Each jaw of a sack gripper swings on a shaft above the sack's edge. At either end of the shaft, an arm carries the bar that holds the fingers.

Datum: the shaft's axis with the jaw shut; x points away from the sack, y up, in mm.
- Shaft journal 25, with a key 8 wide, 7 high and 16 long, sunk 4 into the shaft on the +x side. A ring inside and a 44 washer outside clamp the arm endways; the journal is cut to suit its thickness, up to 20.
- Finger bar: back face at x = 102, 31.75 high, centred at y = −167, held by two M8 screws 16 apart, one above the other.
- Jaw torque 60 N m, in the worst case all through one arm. The fingertips then push 770 N upward at x = −78.
- Swings 45° for each sack.
- Salt dust, washing.
- 1,600 a year.

The arm swings with every sack, so it should be light, and it must hold a key and threads. I mill it from 19.05 mm 6061-T6 plate, broach the keyway and anodise it.

The key decides the material. With the whole 60 N m on one arm, 4,800 N press on about 3 × 8 mm of keyway, or 200 MPa. The alloy yields at about 275. Shared between two arms it is half that.

Around bore and keyway at least 15 mm of metal remains. From there the arm curves outward and down to a flat at x = 102 for the bar, which keeps it clear of the sack's side.

Across the lower part it is about 37 mm wide. The fingertips' push, 158 mm away, bends it with 121 N m, which gives 28 MPa.

Two M8 threads, 18 mm deep, enter the flat edge at mid-thickness.

The part in OpenSCAD (millimetres):

```openscad
// Jaw arm.

$fn = 180;

JOURNAL = 25;
KEY = 8;
KEY_HEIGHT = 7;
KEY_DEPTH = 4;
JAW_ARM = [[0, 46, 29], [-46, 0, 29], [58, -88, 30], [70, -186, 4], [102, -186, 3], [102, -140, 60], [92, -62, 50]];
ARM_THICK = 19.05;
BAR_X = 102;
BAR_Z = -167;
BAR_SCREWS = [-8, 8];
SCREW = 8;
SCREW_DEPTH = 18;
PITCH = 1.25;
PILOT = 6.8;
eps = 0.01;

function xy(c) = [c[0], c[1]];
function unit(v) = v / norm(v);

// The arc that rounds corner p, between the directions of travel in and out of it.
function corner_arc(p, r, in, out) =
    let (
        turn = atan2(cross(in, out), in * out),
        side = sign(turn),
        heading = atan2(in[1], in[0]),
        start = p - in * r * tan(abs(turn) / 2),
        centre = start + side * r * [-in[1], in[0]],
        steps = max(2, ceil(abs(turn) * $fn / 360))
    )
    [for (i = [0:steps])
        let (a = heading + turn * i / steps)
        centre + side * r * [sin(a), -cos(a)]];

// A flat face through corners [x, y, radius], counterclockwise.
module outline(corners) {
    n = len(corners);
    polygon([
        for (k = [0:n - 1])
            let (
                p = xy(corners[k]),
                before = xy(corners[(k + n - 1) % n]),
                after = xy(corners[(k + 1) % n])
            )
            each corner_arc(p, corners[k][2], unit(p - before), unit(after - p))
    ]);
}

function keyway_top(d) = d / 2 + KEY_HEIGHT - KEY_DEPTH + 0.3;

module keyed_bore(d) {
    translate([0, 0, -eps])
        linear_extrude(ARM_THICK + 2 * eps)
            union() {
                circle(d = d);
                translate([0, -KEY / 2])
                    square([keyway_top(d), KEY]);
            }
}

// A tapped hole down along -z, with the point that the drill leaves.
module tapped_hole(d, depth, pilot, pitch) {
    pilot_depth = depth + 2.5 * pitch;
    rotate_extrude()
        polygon([
            [0, -pilot_depth - 0.3 * pilot],
            [pilot / 2, -pilot_depth],
            [pilot / 2, -depth],
            [d / 2, -depth],
            [d / 2, 3],
            [0, 3]
        ]);
}

difference() {
    linear_extrude(ARM_THICK)
        outline(JAW_ARM);
    keyed_bore(JOURNAL);
    for (dz = BAR_SCREWS)
        translate([BAR_X, BAR_Z + dz, ARM_THICK / 2])
            rotate([0, 90, 0])
                tapped_hole(SCREW, SCREW_DEPTH, PILOT, PITCH);
}
```
